- Job: hang from a chassis plate, guide a coil spring that presses a drive wheel's swing arm down, and end the arm's travel both ways.
- Datum: the plate's underside; distances run downward. The plate has a 6.6 mm hole, open from above.
- Spring: 22 mm bore, from the plate to the arm's seat.
- Seat: 5 mm steel with a slot 14 mm wide and 22 mm long; at mid travel its top is at 87 mm.
- Upper stop: rubber ring 20 x 12 x 6 mm, working face at 67 mm.
- Lower stop: rubber ring 20 x 12 x 3 mm, working face at 112 mm, on a steel washer with a 6.4 mm hole. It must come off from below with one tool, to free the arm.
- Load: up to 200 N push at the upper stop, 60 N pull at the lower.
- Indoor floor dirt and damp.
- 300 a year.

The two stops set the length. The lower rubber's back face lies 112 + 3 = 115 mm under the plate, so the post is 115 mm long.

It has two diameters. The upper 61 mm is 20 mm thick and guides the 22 mm spring with 1 mm all round. Below that it steps down to 12 mm, which passes the 14 mm slot with 1 mm on each side. The step falls at 67 - 6 = 61 mm, so it backs the upper rubber directly and no separate collar is needed.

Each end has a blind M6 thread 15 mm deep: one screw comes through the plate, the other holds the lower washer and rubber. Around the lower thread 85 mm² of steel remain, so even 200 N is only 2.4 MPa. Strength decides nothing, and I choose free-cutting steel for quick turning, with zinc against damp.

The part in build123d (millimetres):

```python
"""Spring post. It hangs from the middle plate; z = 0 is its lower end."""

from build123d import *

PITCH = {3: 0.5, 4: 0.7, 5: 0.8, 6: 1, 8: 1.25}
TAP_DRILL = {3: 2.5, 4: 3.3, 5: 4.2, 6: 5, 8: 6.8}


def turned(profile):
    """A body of revolution about z from (radius, z) corners."""
    with BuildPart(mode=Mode.PRIVATE) as body:
        with BuildSketch(Plane.XZ):
            Polygon(*profile, align=None)
        revolve(axis=Axis.Z)
    return body.part


def blind_thread(size, deep):
    """Radius and depth along the wall of a blind tapped hole and its pilot, from the mouth to the drill's point."""
    pilot, bottom = TAP_DRILL[size] / 2, deep + 3 * PITCH[size]
    return [(size / 2, 0), (size / 2, deep), (pilot, deep), (pilot, bottom), (0, bottom + 0.6 * pilot)]


SLOT_WALL_Z = 167  # upper face of the middle plate; this and the other names in _Z are heights over the floor
PLATE_T = 4
PILLAR_THREAD = 15
MIDDLE = SLOT_WALL_Z
MIDDLE_Z = MIDDLE - PLATE_T
STEP_D = 20
GUIDE_D = 12
DROOP_Z = 51
DROOP_T = 3
BUMP_Z = 96
BUMP_T = 6
POST_Z = DROOP_Z - DROOP_T
POST_L, GUIDE_L = MIDDLE_Z - POST_Z, BUMP_Z + BUMP_T - POST_Z


def tapped_both_ends(outside, size):
    """A turned post from its outside (radius, z) corners, with a blind thread in each end."""
    hole, length = blind_thread(size, PILLAR_THREAD), outside[-1][1]
    return turned([*hole[::-1], *outside, *[(r, length - z) for r, z in hole]])


r, guide = STEP_D / 2, GUIDE_D / 2

result = tapped_both_ends([(guide - 0.5, 0), (guide, 0.5), (guide, GUIDE_L), (r, GUIDE_L), (r, POST_L - 0.5), (r - 0.5, POST_L)], 6)
```
